Two of these hang a 23 kg circuit breaker on a flat panel. Design one that fits either side. Datum: y back from the rear of the breaker's base, z up from the lower terminals, x from the part's own bolt line.

- Base: M6 bolts at z 145 and 303. A cleat 25 mm high shares the upper bolt, behind.
- Panel: its face is at y 55, with M8 bolts at z 346 and 54. The breaker is set down on the lower ones, which are already in the panel.
- The handle may add 250 N downward.
- An M8 earth bolt at z 97 on one side.
- An insulating bar support is screwed to the front at z 76, M4.
- Outward room is 11.5 mm from the bolt line; live bars begin 28.5 mm inward and need 8 mm of air.
- Indoor air; 8,000 a year.

The part has to bridge 55 mm between base and panel at both ends, and conduct to earth. One strip bent four times does it without a weld. It is 21 × 3 mm S235, blanked, bent and zinc plated; 8,000 a year pays for the die.

The breaker stands on its two lower ears, as the upper holes have 3 mm of play round their bolts. These two share 226 N of weight and 250 N from the hand, so each takes 238 N. The leg is 52 mm long and held at both ends: 238 × 52 / 2 = 6.2 N m. Over a section modulus of 21 × 3² / 6 = 31.5 mm³ that is 196 MPa. Against a yield of 235 MPa the lower ears hold, with a factor of 1.2. The overhang pulls at the upper ears, which carry little of this load.

The upper ear has an 11 mm hole. The lower one has a 10 mm slot, open downward, so the breaker can be lowered onto its bolts. The inner bend radius equals the thickness.

Every hole lies on the centre line, and the earth hole is punched in both, so one part serves left and right. At 10.5 mm half width it stays 18 mm from the live bars.

CAD program (CadQuery, mm):

```python
"""Upright."""

import cadquery as cq

CLEAR = {2.5: 2.9, 3: 3.4, 4: 4.5, 5: 5.5, 6: 6.6, 8: 9}
BASE_BACK = 158
BASE_TOP = 324
UPRIGHT_W = 21
UPRIGHT_T = 3
BASE_BOLT_ZS = (303, 145)
EAR_BACK, EAR_TOP, EAR_BOTTOM, EAR_HOLE_Z, LOWER_RUN_Z = 213, 356, 41, 346, 66
EAR_HOLE_D, EAR_SLOT_W, EAR_SLOT_L = 11, 10, 18
EARTH_Z = 97
SUPPORT_SCREW_Z = 76


def facing_front(y):
    """The plane of (x, z) at this depth; its normal points at the operator."""
    return cq.Workplane("XZ", origin=(0, y, 0))


def make_upright():
    """Its ears take M8 bolts on a flat panel; its seat on the base is y = 0."""
    ear = EAR_BACK - BASE_BACK
    inner, outer = UPRIGHT_T, 2 * UPRIGHT_T  # bend radii
    upright = (
        cq.Workplane("YZ")
        .moveTo(ear, EAR_TOP)
        .lineTo(ear, BASE_TOP - UPRIGHT_T + outer)
        .tangentArcPoint((-outer, -outer))
        .lineTo(UPRIGHT_T + inner, BASE_TOP - UPRIGHT_T)
        .tangentArcPoint((-inner, -inner))
        .lineTo(UPRIGHT_T, LOWER_RUN_Z + UPRIGHT_T + inner)
        .tangentArcPoint((inner, -inner))
        .lineTo(ear - outer, LOWER_RUN_Z + UPRIGHT_T)
        .tangentArcPoint((outer, -outer))
        .lineTo(ear, EAR_BOTTOM)
        .lineTo(ear - UPRIGHT_T, EAR_BOTTOM)
        .lineTo(ear - UPRIGHT_T, LOWER_RUN_Z - inner)
        .tangentArcPoint((-inner, inner))
        .lineTo(outer, LOWER_RUN_Z)
        .tangentArcPoint((-outer, outer))
        .lineTo(0, BASE_TOP - outer)
        .tangentArcPoint((outer, outer))
        .lineTo(ear - UPRIGHT_T - inner, BASE_TOP)
        .tangentArcPoint((inner, inner))
        .lineTo(ear - UPRIGHT_T, EAR_TOP)
        .close()
        .extrude(UPRIGHT_W / 2, both=True)
    )

    ear_hole = facing_front(ear).center(0, EAR_HOLE_Z).circle(EAR_HOLE_D / 2).extrude(UPRIGHT_T)
    ear_slot = facing_front(ear).center(0, EAR_BOTTOM).slot2D(2 * EAR_SLOT_L, EAR_SLOT_W, 90).extrude(UPRIGHT_T)
    upright = upright.cut(ear_hole).cut(ear_slot)
    upright = upright.edges("|Y").edges("<Z").fillet(2)

    seat = facing_front(UPRIGHT_T)
    base_bolts = seat.pushPoints([(0, z) for z in BASE_BOLT_ZS]).circle(CLEAR[6] / 2).extrude(UPRIGHT_T)
    earth = seat.pushPoints([(0, EARTH_Z)]).circle(CLEAR[8] / 2).extrude(UPRIGHT_T)
    support_screw = seat.pushPoints([(0, SUPPORT_SCREW_Z)]).circle(4 / 2).extrude(UPRIGHT_T)
    return upright.cut(base_bolts).cut(earth).cut(support_screw)


result = make_upright()
```
